In a pneumatic vane motor, a fixed divider separates the two air sides, and this seal closes the gap all round it. Measure radially from the motor's axis and up or down from the chamber's mid-plane. The chamber wall is at radius 23.2, floor and roof at ±10, with R3 corners between. The turning hub has radius 10.5; from ±7.8 to the floor and roof, its round face is a nitrile ring that turns with it. The divider spans radius 10.7 to 23.0 and ±9.8. Its groove is 2.4 wide and runs round a square-cornered core from 12.7 to 21.0 and ±7.8. Either side may see 8 bar while the other is vented. The hub rubs past at up to 0.15 m/s, greased, in air at 5 to 60 °C. Low drag matters, since the motor gives only 2.5 N m. We need 800 a year.

Three edges of this seal stand still and one is wiped by the hub, so it must close tightly without gripping. I make it one closed nitrile loop, because a joint would leak at a corner. The opening, 8.3 × 15.6 mm, matches the divider's core, and the loop stretches over the divider into its groove.

Each leg is 2.45 mm deep where core and wall leave 2.2 mm. That is 0.25 mm of squeeze, or 10%. The outer corners have R3.25, so the squeeze continues round the chamber's R3. The band is 2 mm thick in the 2.4 mm groove, which leaves it room to spread.

Bevels of 0.8 mm on both sides narrow the rubbing edge to 0.4 mm, which keeps drag low and seals alike from either side. The seal is pressed in a shut mould that parts at one flat side, so no flash lies on the lip.

CAD program (build123d, mm):

```python
"""Divider seal, drawn lying flat: x runs outward from the motor's axis, y up from the chamber's mid-plane, z through the band's thickness."""

from build123d import *

CHAMBER_R, CHAMBER_HALF, CHAMBER_CORNER = 23.2, 10, 3
HUB_R = 10.5
SEAL_T = 2
SEAL_SQUEEZE = 0.25
SEAL_LIP = 0.8
SEAL_GROOVE_DEPTH = 2.2
CORE_IN, CORE_OUT, CORE_HALF = HUB_R + SEAL_GROOVE_DEPTH, CHAMBER_R - SEAL_GROOVE_DEPTH, CHAMBER_HALF - SEAL_GROOVE_DEPTH
AHEAD = (Align.MIN, Align.CENTER, Align.CENTER)
FAR = 100


def rim(part, z):
    """The outer edges of the flat faces at a height."""
    return [e for f in part.faces().filter_by(Plane.XY) if abs(f.center().Z - z) < 1e-4 for e in f.outer_wire().edges()]


start = HUB_R - SEAL_SQUEEZE
core_start = CORE_IN

with BuildPart() as seal:
    with BuildSketch() as band:
        with Locations((start, 0)):
            Rectangle(CHAMBER_R + SEAL_SQUEEZE - start, 2 * (CHAMBER_HALF + SEAL_SQUEEZE), align=(Align.MIN, Align.CENTER))
        fillet(band.vertices().group_by(Axis.X)[-1], CHAMBER_CORNER + SEAL_SQUEEZE)
    extrude(amount=SEAL_T / 2, both=True)
    chamfer(rim(seal, SEAL_T / 2) + rim(seal, -SEAL_T / 2), SEAL_LIP)
    with Locations((core_start, 0)):
        Box(CORE_OUT - core_start, 2 * CORE_HALF, FAR, align=AHEAD, mode=Mode.SUBTRACT)

result = seal.part
```
